The torches of a CNC cutter ride along the front of a 4 m steel beam. This part closes the beam's open back.
- Channel to close: 4,198 mm long, 300 mm high, 192 mm deep, wall 8 mm.
- A 45 kg carriage hangs in front and twists the beam. A 34 kg plasma source stands on two arms fixed to this part, its centre 283 mm behind it.
- Positions below are from the beam's middle and underside.
- Hands must reach cable forks at x = −2,000, 0 and 2,000, height 105. Covers there measure 136 × 166 mm, with M4 screws at 118 × 148 mm.
- At both outer forks, 8 mm gussets stand 85 mm to either side.
- Cables leave through bushes for 50 mm holes at (100, 252) and (150, 85).
- A voltage divider takes M4 screws at 182 × 89 mm about (1,200, 85), an earth bolt M6 at (1,360, 85).
- 200 a year.

Twist decides this part. The open channel has a torsion constant of 668 × 8³ / 3 = 1.1 × 10⁵ mm⁴. Closed by an equal wall it has 4 × (192 × 292)² × 8 / 968 = 1.0 × 10⁸ mm⁴, about 900 times as much. So I use one S235 plate, 8 mm thick and 4,198 × 300 mm, which covers the channel's edges over their full length and welds to them.

Laser cutting suits 200 a year: outline and openings are cut in one go, without tools.

The three hand holes are 100 × 130 mm. The gussets leave 162 mm between them, so the 136 mm cover fits with 13 mm to spare each side. Corners of 25 mm radius keep the shear from peaking there.

The M4 and M6 threads are cut straight into the 8 mm plate, after welding, so that spatter and scale cannot spoil them.

The model, in CadQuery:

```python
"""Beam back.

X runs from the beam's middle, Z up from the floor; the beam's underside is at Z = 800.
"""

import cadquery as cq

BOTH = (-1, 1)
GAUGE = 4000
BEAM_HALF = 2099
BEAM_BACK = -68
BEAM_BOTTOM = 800
BEAM_TOP = 1100
BEAM_WALL = 8
CABLE_HOLE = 50
HAND_HOLES = [(k * GAUGE / 2, 905) for k in (-1, 0, 1)]
HAND_HOLE = (100, 130)
HAND_LAP = 18
HAND_SCREWS = [(a * (HAND_HOLE[0] + HAND_LAP) / 2, b * (HAND_HOLE[1] + HAND_LAP) / 2) for a in BOTH for b in BOTH]
CHAIN_R = 34
CHAIN_FIXED = (1842, 1041)
TROUGH_Z = CHAIN_FIXED[1] - CHAIN_R
BACK_HOLES = [(100, TROUGH_Z + 45), (150, 885)]  # cables to the chain, and to divider and source
BEAM_EARTHS = [(1360, 885)]
DIVIDER_AT = (1200, 885)
DIVIDER_HOLES = [(a * 91, b * 44.5) for a in BOTH for b in BOTH]

screws = [(DIVIDER_AT[0] + u, DIVIDER_AT[1] + v) for u, v in DIVIDER_HOLES]
screws += [(x + u, z + v) for x, z in HAND_HOLES for u, v in HAND_SCREWS]

hand_holes = (
    cq.Workplane("XZ", origin=(0, BEAM_BACK, 0))
    .pushPoints(HAND_HOLES)
    .rect(*HAND_HOLE)
    .extrude(BEAM_WALL)
    .edges("|Y")
    .fillet(25)
)

back = (
    cq.Workplane("XZ", origin=(0, BEAM_BACK, 0))
    .moveTo(0, (BEAM_BOTTOM + BEAM_TOP) / 2)
    .rect(2 * BEAM_HALF, BEAM_TOP - BEAM_BOTTOM)
    .extrude(BEAM_WALL)
    .pushPoints(screws)
    .circle(4 / 2)
    .cutBlind(BEAM_WALL)
    .pushPoints(BACK_HOLES)
    .circle(CABLE_HOLE / 2)
    .cutBlind(BEAM_WALL)
    .pushPoints(BEAM_EARTHS)
    .circle(6 / 2)
    .cutBlind(BEAM_WALL)
    .cut(hand_holes)
)

result = back
```
